The front half of a robot's forearm is a fixed housing round a rotating shaft and its coil of cables. Counting from the rear, it slides over an 85.9 mm spigot, 18 mm long, with four M5 threads 9 mm in; a cable liner's 85.6 mm collars lie between 18.2 and 115.8 mm; a 35 × 47 × 7 bearing on the shaft sits at 118 mm and must be free to move endwise, with a 35 × 45 × 5 seal ahead of it; and the wrist's collar turns at 138 mm, carrying a 14 mm round buffer, 8 mm long and 34 mm off the axis, that stands in line with one of the threads at mid-roll and has to stop the roll about 152° each way. The bearing is pushed sideways with up to 0.6 kN and the buffer with 1.1 kN; a motor swings past 53.6 mm from the axis. One goes into each of 12 arms a year.

The spigot sets the bore at 86 mm and the passing motor limits the outside. At 92 mm the wall is 3 mm, and over 7 mm of air remains. Bending at the screws is 0.6 kN × 113 mm = 68 Nm, or 4 N/mm², so the thin wall is enough.

It is turned from thick 6061-T6 tube. The socket for the spigot and the bearing's seat are cut in one chucking, so the shaft runs true to the forearm. The seat has 0.02 mm of play and 1 mm of end room, which lets the bearing float.

The front end is solid for 21 mm, because three things share it: bearing, seal and roll stop. The stop is an arc-shaped groove, 15 mm wide and 9 mm deep. Its end centres lie 151° each way, and the buffer's play adds almost 1°. It leaves 4 mm of metal toward the seal and 4.5 mm outside.

CAD program (build123d, mm):

```python
"""Forearm tube. z runs forward along its axis, and the rear end, from which the brief counts, lies at z = 72; at mid-roll the buffer stands toward -x."""

import math
from typing import NamedTuple
from build123d import *

LIMITS = {"waist": (-150, 150), "shoulder": (-35, 70), "elbow": (-45, 60), "roll": (-150, 150), "bend": (-100, 100), "tool roll": (-180, 180)}
OVERRUN = 2  # degrees past a limit at which a buffer is met
LEAD = 0.5  # lead-in chamfer of bores, spigots and shaft ends
DOWEL_SLOT = 1  # by which the slot for a pair's second dowel is longer than wide; it takes up the error of their distance
SLIDE, FLOAT = 0.02, 1  # play and end room of a bearing ring that floats, where another bearing holds the shaft endwise
PITCH = {2.5: 0.45, 3: 0.5, 4: 0.7, 5: 0.8, 6: 1, 8: 1.25}
CLEARANCE = {2.5: 2.9, 3: 3.4, 4: 4.5, 5: 5.5, 6: 6.6, 8: 9}
COUNTERBORE = {3: 6.5, 4: 8, 5: 9.5, 6: 11}
DRILL_POINT, LARGEST_DRILL = 140, 25  # larger drills are flat-bottomed
BOX_X = (-116, 72)
BOX_SPIGOT = (86, 90)
TUBE_D, TUBE_END, TUBE_WEB, TUBE_SCREW_X = 92, 209, 188, 81
ROLL_STOP_R, ROLL_GROOVE = 34, (15, 9)  # a buffer on the collar runs in a groove of the tube's end
SUPPORT_BEARING = (35, 47, 7)  # 6807
SUPPORT_X, TUBE_SEAL = 190, (35, 45, 5)


def steps(start, *lands):
    """The corners (diameter, z) of a stepped round from z = start; each land is (diameter, the z at which it ends[, radius of that edge])."""
    corners = []
    for diameter, end, *radius in lands:
        corners += [(diameter, start), (diameter, end, *radius)]
        start = end
    return corners


class Round(NamedTuple):
    """A turned section: its outside and its bore, each as corners from low z to high z."""
    outer: list
    inner: list = None
    lead: float = LEAD

    def path(self):
        """The closed section as (diameter, z, radius of the arc that arrives there, side); square outside corners get their lead-in."""
        inner = self.inner or [(0, self.outer[0][1]), (0, self.outer[-1][1])]
        loop = [(Vector(c[0] / 2, c[1]), c[2:], side) for side, run in (("outer", self.outer), ("inner", inner[::-1])) for c in run]
        path = []
        for (before, _, _), (here, radius, side), (after, _, _) in zip(loop[-1:] + loop, loop, loop[1:] + loop[:1]):
            come, go = here - before, after - here
            if here.X and come.normalized().cross(go.normalized()).Z > 0.99:
                cut = radius[0] if radius else round(min(self.lead, 0.4 * come.length, 0.4 * go.length), 1)
                a, b = here - come.normalized() * cut, here + go.normalized() * cut
                path += [(2 * a.X, a.Y, 0, side), (2 * b.X, b.Y, cut if radius else 0, side)][:2 if cut else 1]
            else:
                path.append((2 * here.X, here.Y, 0, side))
        return path

    def sketch(self):
        path = self.path()
        with BuildSketch(Plane.XZ) as section:
            with BuildLine():
                for (d0, z0, *_), (d1, z1, radius, _) in zip(path[-1:] + path, path):
                    RadiusArc((d0 / 2, z0), (d1 / 2, z1), -radius) if radius else Line((d0 / 2, z0), (d1 / 2, z1))
            make_face()
        return section.sketch


def belt(*circles):
    """An outline of tangents and arcs round circles (x, y, r), anticlockwise; a negative r is an inside corner, and 0 a sharp one."""
    following = circles[1:] + circles[:1]
    ways = [math.atan2(b[1] - a[1], b[0] - a[0]) - math.asin((b[2] - a[2]) / math.dist(a[:2], b[:2])) for a, b in zip(circles, following)]
    touch = lambda c, way: (c[0] + c[2] * math.sin(way), c[1] - c[2] * math.cos(way))
    with BuildSketch() as outline:
        with BuildLine():
            for circle, after, come, go in zip(circles, following, ways[-1:] + ways, ways):
                if circle[2]:
                    turn = (go - come) % math.tau if circle[2] > 0 else -((come - go) % math.tau)
                    ThreePointArc(touch(circle, come), touch(circle, come + turn / 2), touch(circle, go))
                Line(touch(circle, go), touch(after, go))
        make_face()
    return outline.sketch


def slab(outline, start, end, plane=Plane.XY, mode=Mode.ADD):
    """Extrudes an outline between two heights over a plane."""
    extrude(plane.offset(start) * outline, amount=end - start, dir=plane.z_dir, mode=mode)


def face_at(part, axis, height):
    return part.faces().filter_by(axis).filter_by_position(axis, height - 0.01, height + 0.01).sort_by(SortBy.AREA)[-1]


class Holes(NamedTuple):
    """Equal holes; each place lies on the face, its z pointing out of the metal."""
    kind: str  # drilled, tapped, reamed, bored, milled, or slotted along the place's x
    places: list
    d: float
    depth: float
    through: bool = False
    counterbore: tuple = (0, 0)
    countersink: float = 0
    fine: float = 0

    @property
    def pitch(self):
        return self.fine or PITCH[self.d]

    @property
    def pilot(self):
        """Diameter and full depth of the drill that goes first."""
        if self.kind == "tapped":
            return math.ceil(round(self.d - self.pitch, 2) * 10) / 10, self.depth + (0 if self.through else 3 * self.pitch)
        if self.kind == "reamed":
            return round(self.d - (0.2 if self.d < 13 else 0.5), 1), self.depth + (0 if self.through else 1)
        return self.d, self.depth

    @property
    def seats(self):
        """Where the screws' heads bear."""
        return [place * Pos(0, 0, -self.counterbore[1]) for place in self.places]

    def sketch(self):
        r, (wide, deep), (pilot, drilled) = self.d / 2, self.counterbore, self.pilot
        if wide:
            corners = [(wide / 2, 0), (wide / 2, -deep), (r, -deep)]
        else:
            lead = self.countersink / 2 - r if self.countersink else LEAD * (self.kind in ("reamed", "bored", "milled"))
            corners = [(r + lead, 0), (r, -lead)] if lead else [(r, 0)]
        corners.append((r, -self.depth))
        if drilled > self.depth:
            corners += [(pilot / 2, -self.depth), (pilot / 2, -drilled)]
        point = 0 if self.through or self.kind in ("bored", "milled") or pilot > LARGEST_DRILL else pilot / 2 / math.tan(math.radians(DRILL_POINT / 2))
        with BuildSketch(Plane.XZ) as section:
            Polygon((0, 0), (0, -drilled - point), *corners[::-1], align=None)
        return section.sketch


def slot_outline(width):
    return belt((-DOWEL_SLOT / 2, 0, width / 2), (DOWEL_SLOT / 2, 0, width / 2))


def dowel_slot(width, depth):
    with BuildPart() as slot:
        slab(slot_outline(width + 2 * LEAD), -LEAD, LEAD)
        chamfer(face_at(slot, Axis.Z, -LEAD).edges(), LEAD)
        slab(slot_outline(width), -depth, -LEAD)
    return slot.part


def drill(*patterns):
    for holes in patterns:
        cutter = dowel_slot(holes.d, holes.depth) if holes.kind == "slotted" else revolve(holes.sketch(), Axis.Z, mode=Mode.PRIVATE)
        add([place * cutter for place in holes.places], mode=Mode.SUBTRACT)


def clear(places, screw, depth, sunk=0):
    return Holes("drilled", places, CLEARANCE[screw], depth, True, (COUNTERBORE[screw], sunk) if sunk else (0, 0))


def radial(diameter, z, angles):
    return [Rot(0, 0, angle) * Pos(diameter / 2, 0, z) * Rot(0, 90, 0) for angle in angles]


TUBE_SCREW_ANGLES = (0, 90, 180, 270)
FOREARM_TUBE = Round(steps(BOX_X[1], (TUBE_D, TUBE_END)),
                     steps(BOX_X[1], (BOX_SPIGOT[0], TUBE_WEB), (SUPPORT_BEARING[1] + SLIDE, SUPPORT_X + SUPPORT_BEARING[2] + FLOAT), (SUPPORT_BEARING[1] - 4, TUBE_END - TUBE_SEAL[2]),
                           (TUBE_SEAL[1], TUBE_END)))
TUBE_HOLES = clear(radial(TUBE_D, TUBE_SCREW_X, TUBE_SCREW_ANGLES), 5, 6)


def roll_groove():
    reach = LIMITS["roll"][1] + OVERRUN / 2  # the buffer's play makes up the rest
    with BuildSketch() as groove:
        SlotArc(CenterArc((0, 0), ROLL_STOP_R, 180 - reach, 2 * reach), ROLL_GROOVE[0])
    return groove.sketch


with BuildPart() as forearm:
    revolve(FOREARM_TUBE.sketch(), Axis.Z)
    slab(roll_groove(), TUBE_END - ROLL_GROOVE[1], TUBE_END, mode=Mode.SUBTRACT)
    drill(TUBE_HOLES)

result = forearm.part
```
